Two 60 mm cable conduits leave the side of a robot's upper arm and hang over its elbow, and a rail has to carry them there as the elbow works. The arm offers two blind sockets, 30 mm deep and facing straight out: one of 16.5 mm bore at the datum, and one of 21 mm bore 500 mm further along, 385 mm lower and 37 mm further in. The lower conduit's centre runs from 220 mm along, 35 mm down and 143 mm out, to 430 mm along, 185 mm down and 223 mm out. Allow 300 N anywhere on the rail, for weight and jerks. Wet dust, 10 to 55 °C; 12 a year.

One round bar can be both the rail and its two legs. I use 16 mm mild steel, which fits the tighter socket with 0.5 mm of play. The wider socket leaves 5 mm for the scatter of a bent part, and resin fills both. The legs are parallel, so the bail slides straight in, 30 mm deep at each end.

The rail stands 153 mm out from the datum and steps down in four straight runs below the conduits, so they lie over it without a sharp crest. The worst load sits at the far leg, 190 mm from its socket: 300 × 190 = 57,000 N mm on 402 mm³ is 142 MPa, against a yield point of 235.

All five bends have the same 32 mm centreline radius, so the rod bender needs one former. The round surface has no edge to chafe the conduits, and paint keeps the rust off.

CAD program (CadQuery, mm):

```python
"""Conduit bail. The brief's datum, the mouth of the 16.5 mm socket, is at (745, -372, 135) here; +X runs along the arm, -Y outward and +Z up."""

import cadquery as cq

BAIL_D = 16
BAIL_BEND = 32
BAIL_PATH = ((745, -342, 135), (745, -525, 135), (940, -525, 62), (1110, -525, -47), (1205, -525, -155), (1245, -525, -250), (1245, -305, -250))

path = cq.Wire.makePolygon([cq.Vector(*p) for p in BAIL_PATH]).fillet(BAIL_BEND)

result = cq.Workplane("XZ", origin=BAIL_PATH[0]).circle(BAIL_D / 2).sweep(path)
```
